A folding wire handle on a freezer rack pivots in small holders on the flat outer face of the end wall, which is 1 mm 304 sheet; each holder takes half of a 150 N tug, 75 N straight away from the wall. Put the datum on the wall under the holder's middle, with x along the pivot: the 4 mm wire's axis runs 3.4 mm above the wall, the wire ends at x = -5 mm and bends away into a leg whose near face is at x = 9 mm, and a strip on the wall may begin at x = 8 mm. The wire must turn freely through 180° with frost about, nothing may stand more than 6.75 mm off the wall, and 8,000 are needed a year.

A strap over the wire, with a flat tab on each side, can be spot welded to the wall from outside. It is 1 mm 304 strip, like the wall. At 8,000 a year a progressive die pays, and it forms the tight loop in the same run.

The loop's inside radius is 2.3 mm, 0.3 mm more than the wire's, so the wire turns freely. The top stands 6.7 mm off the wall. The strap is 11 mm wide, which keeps it 2.5 mm from the strip and 3.5 mm from the leg.

Each tab takes 37.5 N. With 5.2 mm from the loop's side to the weld, the bending stress is 195 / 1.83 = 106 MPa, about half of what annealed 304 stands. The welds are 16 mm apart, so a pointed electrode clears the loop, and leave the 0.1 mm dents. The tabs' ends are rounded to 4 mm so that gloves don't catch.

CAD program (FreeCAD, mm):

```python
"""Clip. Tabs on z = 0, loop along x."""

import math

import FreeCAD as App
import Part
from FreeCAD import Vector

WALL = 1
DENT_D = 3
DENT_DEPTH = 0.1
WIRE_D = 4
PIVOT_OFF = WALL + WIRE_D / 2 + 0.4
CLIP_W = 11
CLIP_L = 26
CLIP_T = 1
TAB_R = 4
LOOP_R, FOOT_R = WIRE_D / 2 + 0.3, CLIP_T  # inside radii
TAB_ROOT = LOOP_R + CLIP_T + FOOT_R
CLIP_WELD_PITCH = 16  # far enough apart for a pointed cap to clear the loop


def point(y, z):
    return Vector(-CLIP_W / 2, y, z)


def line(a, b):
    return Part.LineSegment(a, b).toShape()


def strip_side(t):
    """Edges of the bent strip from the +y end to the -y end, t above its underside."""
    loop_r = LOOP_R + t
    foot_r = FOOT_R + CLIP_T - t
    foot_z = FOOT_R + CLIP_T
    d = foot_r * math.sqrt(0.5)

    def foot(s):
        return Part.Arc(
            point(s * TAB_ROOT, t),
            point(s * (TAB_ROOT - d), foot_z - d),
            point(s * loop_r, foot_z),
        ).toShape()

    return [
        line(point(CLIP_L / 2, t), point(TAB_ROOT, t)),
        foot(1),
        line(point(loop_r, foot_z), point(loop_r, PIVOT_OFF)),
        Part.Arc(
            point(loop_r, PIVOT_OFF),
            point(0, PIVOT_OFF + loop_r),
            point(-loop_r, PIVOT_OFF),
        ).toShape(),
        line(point(-loop_r, PIVOT_OFF), point(-loop_r, foot_z)),
        foot(-1),
        line(point(-TAB_ROOT, t), point(-CLIP_L / 2, t)),
    ]


profile = Part.Wire(
    strip_side(0)
    + [line(point(-CLIP_L / 2, 0), point(-CLIP_L / 2, CLIP_T))]
    + strip_side(CLIP_T)[::-1]
    + [line(point(CLIP_L / 2, CLIP_T), point(CLIP_L / 2, 0))]
)
clip = Part.Face(profile).extrude(Vector(CLIP_W, 0, 0))

tab_ends = [
    e
    for e in clip.Edges
    if abs(abs(e.CenterOfMass.x) - CLIP_W / 2) < 1e-4
    and abs(abs(e.CenterOfMass.y) - CLIP_L / 2) < 1e-4
]
clip = clip.makeFillet(TAB_R, tab_ends)

dents = [
    Part.makeCylinder(DENT_D / 2, DENT_DEPTH, Vector(0, y, CLIP_T - DENT_DEPTH))
    for y in (-CLIP_WELD_PITCH / 2, CLIP_WELD_PITCH / 2)
]
clip = clip.cut(dents)

result = clip
Part.show(result)
```
